This piece closes the rear of the left wheel housing on a cleaning robot. It keeps feet and spray off the tyre and carries on the line of the cover ahead of it.

Datum: floor under the drive axle's middle; x to the rear, y outward.
- Tyre: radius 100, y 235 to 285; the wheel's end screw reaches y 302.
- A floor sensor on a bracket behind the tyre reaches y 308, at x 107 and z 65.
- The front cover ends at x 9, with its outer face at y 315, its top edge at z 257, and its open side at y 230.
- A steel bracket offers its face at y 311, with M5 threads at x 68, z 42 and x 88, z 120.

It must clear 10 mm floor litter and take trolley knocks. Wet floors; 300 a year; no steel mould.

A deep, open shell in small numbers suits vacuum forming: ABS, 4 mm, trimmed on a router, drilled in a jig and painted.

The cap is formed in one with the cover ahead of it and then cut off at x 11. Faces, draft and edge radius therefore match across the seam, which is 2 mm wide.

Its outer face is flat at y 315, so the inside lands on the bracket at 311 and clears the sensor bracket by 3 mm. The shell is 85 mm deep. Walls with 5° of draft let it leave the form, and a 16 mm radius at the outer edge keeps the sheet from thinning sharply there.

The rear sweeps round to about x 152, well behind the tyre at 100. The hem is cut 20 mm above the floor, over the litter. Two 5.5 mm holes take the M5 screws.

The model, in FreeCAD:

```python
"""Left wheel cap. Origin and x as in the brief, but outward is -y here: the right cap is built at +y, then mirrored."""

import math
import FreeCAD as App
import Part
from FreeCAD import Vector

WALL = 4
COVER_Y, COVER_FACE, COVER_DRAFT, COVER_EDGE, COVER_SEAM = 230, 315, 5, 16, 10
COVER_OUTLINE = ((-424, -40, 0), (-343, 258, 80), (-262, 285, 60), (-30, 293, 75), (196, 84, 100), (62, -50, 0))
COVER_HEM = ((-440, 88, 0), (-280, 57, 400), (-150, 71, 600), (-34, 74, 30), (0, 38, 20), (36, 20, 60), (200, 20, 0))
CAP_SCREW_AT = ((68, 42), (88, 120))


def outline(corners, y, grow=0):
    """A wire at y through corners (x, z, radius), grown outward."""
    points, edges, ends = [Vector(x, y, z) for x, z, r in corners], [], []
    for k, p in enumerate(points):
        back = (points[k - 1] - p).normalize()
        on = (points[(k + 1) % len(points)] - p).normalize()
        half, inward, r = back.getAngle(on) / 2, (back + on).normalize(), corners[k][2]
        p = p - inward * (grow / math.sin(half))
        if r:
            r += grow
            reach = r / math.tan(half)
            ends.append((p + back * reach, p + inward * (r / math.sin(half) - r), p + on * reach))
        else:
            ends.append((p,))
    for here, there in zip(ends, ends[1:] + ends[:1]):
        if len(here) > 1:
            edges.append(Part.Arc(*here).toShape())
        if (there[0] - here[-1]).Length > 1e-6:
            edges.append(Part.LineSegment(here[-1], there[0]).toShape())
    return Part.Wire(edges)


def wheel_cover_form(inset):
    """The right wheel cover and its cap in one: a drafted outline under a flat face."""
    face, past = COVER_FACE - inset, 10 + inset
    sections = []
    for y in (COVER_Y - past, face):
        grow = (COVER_Y - y) * math.tan(math.radians(COVER_DRAFT)) - inset
        sections.append(outline(COVER_OUTLINE, y, grow))
    form = Part.makeLoft(sections, True, True)
    form = form.common(Part.makeBox(1000, 400, 500, Vector(-600, 0, 5 - inset)))
    lips = [e for e in form.Edges
            if all(abs(v.Y - face) < 0.01 for v in e.Vertexes) and e.CenterOfMass.z > 6]
    return form.makeFillet(COVER_EDGE - inset, lips)


def wheel_cover_hem():
    wire = outline(COVER_HEM + ((200, -300, 0), (-440, -300, 0)), 0)
    return Part.Face(wire).extrude(Vector(0, 400, 0))


def wheel_cover(x0, x1):
    cover = wheel_cover_form(0).cut(wheel_cover_form(WALL))
    cover = cover.common(Part.makeBox(x1 - x0, 400 - COVER_Y, 410, Vector(x0, COVER_Y, -10)))
    cover = cover.cut(wheel_cover_hem())
    for x, z in CAP_SCREW_AT:
        cover = cover.cut(Part.makeCylinder(5.5 / 2, 8 + 2, Vector(x, COVER_FACE - 8, z), Vector(0, 1, 0)))
    return cover


part = wheel_cover(COVER_SEAM + 1, 300)

result = part.mirror(Vector(0, 0, 0), Vector(0, 1, 0))
Part.show(result)
```
